A powered shoe is charged through a USB-C socket in its side. Between charges this part keeps splashes and grit out.

- Opening: a round-ended slot, 14.4 × 8.4 mm, through a plastic wall 1.7 mm thick.
- At least 2 mm of flat wall surrounds the slot, at the bottom of a recess about 3 mm deep.
- A 2.6 mm hole for keeping the part on the shoe lies 13.5 mm from the slot's centre, on its long axis.
- It must open and close by finger and thumb, daily for years, and hold when kicked.
- It may stand up to 10 mm above the recess floor.
- Yearly need: 6,000.

Daily bending and a snap fit ask for an elastic material that resists tearing. TPU does both and moulds cap, tether and anchor in one piece.

The neck measures 14.85 × 8.85 mm, 0.45 mm more than the slot, and so seals by its own squeeze. Behind the wall a tapered bead, 15.3 × 9.3 mm, springs out and holds the cap. The plug is hollow, which lets neck and bead give way as they pass the slot. A 1.4 mm flange lies on the flat wall and limits how far the cap goes in.

The flange reaches 1.1 mm past the slot, which leaves as little as 0.9 mm of the flat wall beside it. That is too narrow for fingers to reach the flange's edge, so a tab rises 9 mm from the floor, with a ridge at its tip for grip. A strip 0.8 mm thick runs to a stud whose 3.6 mm barb is pushed through the 2.6 mm hole and stays there. The mould parts under the flange.

The part in CadQuery (millimetres):

```python
"""Socket cap. A plug for the USB-C opening; its flange lies on z = 0, on the floor of the recess."""

import cadquery as cq

COVER_WALL = 1.5
SOCKET = (56, 36)
SOCKET_SIZE = (14, 8)
WINDOW_PLAY = 0.4
TAB_HEIGHT = 9  # of the socket cap's tab over the floor of the recess
TETHER, TETHER_D = (42.5, 36), 2.6  # anchor of the socket cap


def drafted(x, length, width, start, end, angle):
    """A slot centred at x, true at start, drawn along Z to end and narrowing by the draft angle."""
    plane = cq.Plane(origin=(x, 0, start), xDir=(1, 0, 0), normal=(0, 0, 1 if end > start else -1))
    return cq.Workplane(plane).slot2D(length, width).extrude(abs(end - start), taper=angle)


def larger(by, start, end, angle):
    """A drafted slot, larger than the socket by the given amount."""
    return drafted(0, SOCKET_SIZE[0] + by, SOCKET_SIZE[1] + by, start, end, angle)


def turned(x, steps):
    """A round body about a vertical axis at x, through (diameter, z) steps."""
    points = [(0, steps[0][1]), *[(d / 2, z) for d, z in steps], (0, steps[-1][1])]
    return (
        cq.Workplane("XZ", origin=(x, 0, 0))
        .polyline(points)
        .close()
        .revolve(360, (0, 0, 0), (0, 1, 0))
    )


wall = COVER_WALL + 0.35
cap = larger(2.6, 0, 1.4, 10)

# Sealing neck, and a bead that springs out behind the wall
cap = (
    cap.union(larger(WINDOW_PLAY + 0.45, 0, -wall, 0.5))
    .union(larger(WINDOW_PLAY + 0.9, -wall, -wall - 0.9, 30))
    .cut(larger(-2.6, -wall - 0.9, -0.2, 2))
)

# A tab with a ridge for finger and thumb
cap = (
    cap.union(drafted(3.4, 8, 2, 1.4, TAB_HEIGHT - 1.2, 1))
    .union(drafted(3.4, 8, 2.5, TAB_HEIGHT - 1.2, TAB_HEIGHT, 15))
)

# The tether, and its barbed stud, which stays in the cover
anchor = TETHER[0] - SOCKET[0]
tether_end = 1 - SOCKET_SIZE[0] / 2
stud = turned(
    anchor,
    [
        (2, -wall - 1.6),
        (TETHER_D + 1, -wall),
        (TETHER_D + 0.25, -wall),
        (TETHER_D + 0.3, 0),
        (5, 0),
        (4.6, 1.4),
    ],
)
cap = (
    cap.union(drafted((anchor + tether_end) / 2, tether_end - anchor + 3.5, 3.5, 0, 0.8, 5))
    .union(stud)
)

result = cap
```
